Between a machine frame and an air cylinder sits this plate, carried by rubber on the cylinder's side. Zero is its front face and the rod axis; x and y are seen from the cylinder.

Frame lugs meet the front face with M6 screws that reach 8 mm in, at (26, −9.5), (9.5, 26), (−26, 9.5), (−9.5, −26), and with 4 mm dowels at (20, −14) and (−20, 14).

Isolators, 16 mm across, sit at (26, 9.5), (−9.5, 26), (−26, −9.5), (9.5, −26). At each, a neck 9.5 mm across and 2.5 mm long passes through the plate. A 3.6 mm ring presses on the front face, and a 9 mm piece presses from behind against a steel plate 11.5 mm from the front face.

A 30 mm round part slides in and out of the middle. Thrust: 1,963 N one way, 1,649 N the other, shared by the four, for life. Width available 75 mm. Volume: 600.

The screws want 8 mm of thread, the isolators only 2.5 mm of plate. So the plate is 8.5 mm thick, with a pocket at each isolator that leaves a 2.5 mm web. It stays 3 mm clear of the steel plate behind.

The outline is a cross, 68 mm over all with arms 36 mm wide, and each arm holds one screw and one isolator. The pockets have a 9.5 mm radius, 1.5 mm clear of the rubber above the floor's fillet, and open through the arm's flank and tip. The centre hole is 33 mm, 1.5 mm clear of the sliding part.

Each web carries 1,963/4 = 491 N, alternating. I estimate a bending stress of 135 MPa, which asks for 7075-T6; it endures about 160 bare and 144 anodised, so the margin is small. An R2 fillet runs round each pocket floor, and the wall leaves the flank at a slant. All pockets open the same way, so the plate is milled from that side on a carrier, then faced to thickness and anodised.

The model, in build123d:

```python
"""Mount plate."""

from math import cos, radians, sin
from build123d import *

EDGE = 0.3  # broken edges
PLATE_W = 68
MOUNT_HOLE = 33
MOUNT_T, WEB_T, ARM_W, ARM_CHAMFER, ARM_ROOT_R = 8.5, 2.5, 36, 3, 7
ISOLATOR_OUT, ISOLATOR_SIDE, POCKET_R = 26, 9.5, 9.5
POCKET_FILLET, POCKET_SPLAY = 2, 15  # the floor's fillet, and the slant at which the wall runs out through the arm's flank
HOST_TAP = 6
DOWEL_D, DOWEL_OUT, DOWEL_SIDE = 4, 20, -14  # H7, for ISO 2338 4 m6
NECK_D = 9.5


def pinwheel(out, side):
    """Four places, one in each arm of the mount."""
    return [(out, side), (-side, out), (-out, -side), (side, -out)]


def mount_outline():
    with BuildSketch() as cross:
        Rectangle(PLATE_W, ARM_W)
        Rectangle(ARM_W, PLATE_W)
        chamfer([v for v in cross.vertices() if max(abs(v.X), abs(v.Y)) > ARM_W / 2 + 1], ARM_CHAMFER)
        fillet([v for v in cross.vertices() if max(abs(v.X), abs(v.Y)) < ARM_W / 2 + 1], ARM_ROOT_R)
    return cross.sketch


def pocket_wall():
    """An isolator's pocket, from outside the arm's flank to outside its tip; the wall is round between the second point and the third."""
    splay, run = radians(POCKET_SPLAY), 2 * POCKET_R
    x, y = ISOLATOR_OUT - POCKET_R * cos(splay), ISOLATOR_SIDE + POCKET_R * sin(splay)
    return (x + run * sin(splay), y + run * cos(splay)), (x, y), (ISOLATOR_OUT, ISOLATOR_SIDE - POCKET_R), (ISOLATOR_OUT + run, ISOLATOR_SIDE - POCKET_R)


DOWELS = pinwheel(DOWEL_OUT, DOWEL_SIDE)[::2]

flank, start, end, tip = pocket_wall()
with BuildPart() as pocket:
    with BuildSketch(Plane.XY.offset(WEB_T)):
        with BuildLine():
            Polyline(end, tip, (tip[0], flank[1]), flank, start)
            RadiusArc(start, end, -POCKET_R)
        make_face()
    extrude(amount=MOUNT_T, dir=(0, 0, 1))
    fillet(pocket.edges().group_by(Axis.Z)[0], POCKET_FILLET)
with BuildPart() as plate:
    extrude(mount_outline(), MOUNT_T)
    with PolarLocations(0, 4):
        add(pocket.part, mode=Mode.SUBTRACT)
    Hole(MOUNT_HOLE / 2)
    with Locations([(x, y, WEB_T) for x, y in pinwheel(ISOLATOR_OUT, ISOLATOR_SIDE)]):
        CounterSinkHole(NECK_D / 2, NECK_D / 2 + EDGE, MOUNT_T, 90)
    with Locations(Plane.YX), Locations(pinwheel(ISOLATOR_OUT, ISOLATOR_SIDE)):
        CounterSinkHole(HOST_TAP / 2, HOST_TAP / 2 + EDGE, MOUNT_T, 90)
    with Locations([Location(place, (180, 0, 0)) for place in DOWELS]):
        CounterSinkHole(DOWEL_D / 2, DOWEL_D / 2 + EDGE, MOUNT_T, 90)

result = plate.part
```
